Each leg of a drone ends in an upright carbon tube, 21.9 mm outside and 20 mm bore, cut square. Design what stands between it and the ground.

It should protect the tube's end, grip on wet concrete and metal decks, and stay on when the aircraft lifts out of mud. A hard landing presses one leg down with 1,070 N. Water that gets into the tube has to run out again. The leg's top is held in a 22 mm clamp that is closed above, and draws down out of it when it is replaced, so the foot never passes the clamp. A worn one is changed by hand at the depot. Expect sun, rain and 0 to 40 °C. The aircraft has four legs and we build 100 a year.

Grip, a soft landing for the tube's edge and a hold without tools all point to rubber. EPDM stands sun and water, and a simple compression mould makes it in one piece, with a steel disc laid in.

The sole is 4.5 mm thick, 3 mm of rubber under a 1.5 mm steel disc, and 21.9 mm across, flush with the tube, so that no lip catches in mud. Its lower edge is rounded to 1.5 mm.

A plug 14 mm long holds it. At 20.2 mm it is slightly tight in the 20 mm bore. Two rings stand 0.3 mm proud and are squeezed by 0.4 mm a side, which grips against suction and still lets a hand pull it off. The plug is hollow, 16 mm inside, so that it gives as it goes in, and its end is chamfered. An 8 mm hole through the sole drains the tube. Surface tension holds up less than 4 mm of water in it, measured from the sole's underside. That is within the sole's 4.5 mm, so the plug empties but for the drops that cling to it. Over a 3 mm hole about 10 mm would hang, and 1.1 ml would stay in the plug.

The tube's rim has only 62 mm² of area, so 1,070 N presses the sole with 17 MPa there. Bare EPDM of 70 Shore A, with a modulus of about 5.5 MPa, would be squeezed to about a third of its height under it, and a square carbon edge that sinks 2 mm into a 3 mm sole cuts it. Rubber alone is too weak for a hard landing.

So the rim stands on a disc of hard-rolled stainless steel at the sole's top: 1.5 mm thick, 21.9 mm across, with the 8 mm drain hole, deburred, and with the rubber bonded to it above and below. It weighs 4 g. The load spreads over the sole's flat, 18.9 mm across less the hole, or 230 mm², at 4.7 MPa. That squeezes the rubber to a little over half its height, and the carbon edge no longer touches it. Landing tests must still show whether the rubber and its bond hold. The tube keeps its length, and the aircraft stands 1.5 mm higher than on a 3 mm sole. The model below shows rubber and disc as one solid, which is the shape of the mould.

CAD program (build123d, mm):

```python
"""Foot."""

from build123d import *

RIB_H, RIB_R = 0.3, 1  # two rings on the plug grip and seal in the leg tube
LEG_D = 21.9
FOOT_T, FOOT_PLUG_D, FOOT_PLUG_L, FOOT_BORE = 4.5, 20.2, 14, 16
DISC_T, DRAIN_D = 1.5, 8  # the sole's top is a steel disc, bonded in; water would hang in a narrower drain
UP = (Align.CENTER, Align.CENTER, Align.MIN)

with BuildPart() as foot:
    Cylinder(LEG_D / 2, FOOT_T - DISC_T, align=UP)
    fillet(foot.edges().sort_by(Axis.Z)[0], 1.5)
    with Locations((0, 0, FOOT_T - DISC_T)):
        Cylinder(LEG_D / 2, DISC_T, align=UP)  # the disc, hard-rolled stainless steel; all else is rubber
    with Locations((0, 0, FOOT_T)):
        Cylinder(FOOT_PLUG_D / 2, FOOT_PLUG_L, align=UP)
        chamfer(foot.edges().sort_by(Axis.Z)[-1], 1)
        Cylinder(FOOT_BORE / 2, FOOT_PLUG_L, align=UP, mode=Mode.SUBTRACT)
    with Locations(*[(0, 0, FOOT_T + k * FOOT_PLUG_L / 3) for k in (1, 2)]):
        Torus(FOOT_PLUG_D / 2 + RIB_H - RIB_R, RIB_R)
    Hole(DRAIN_D / 2)

result = foot.part
```
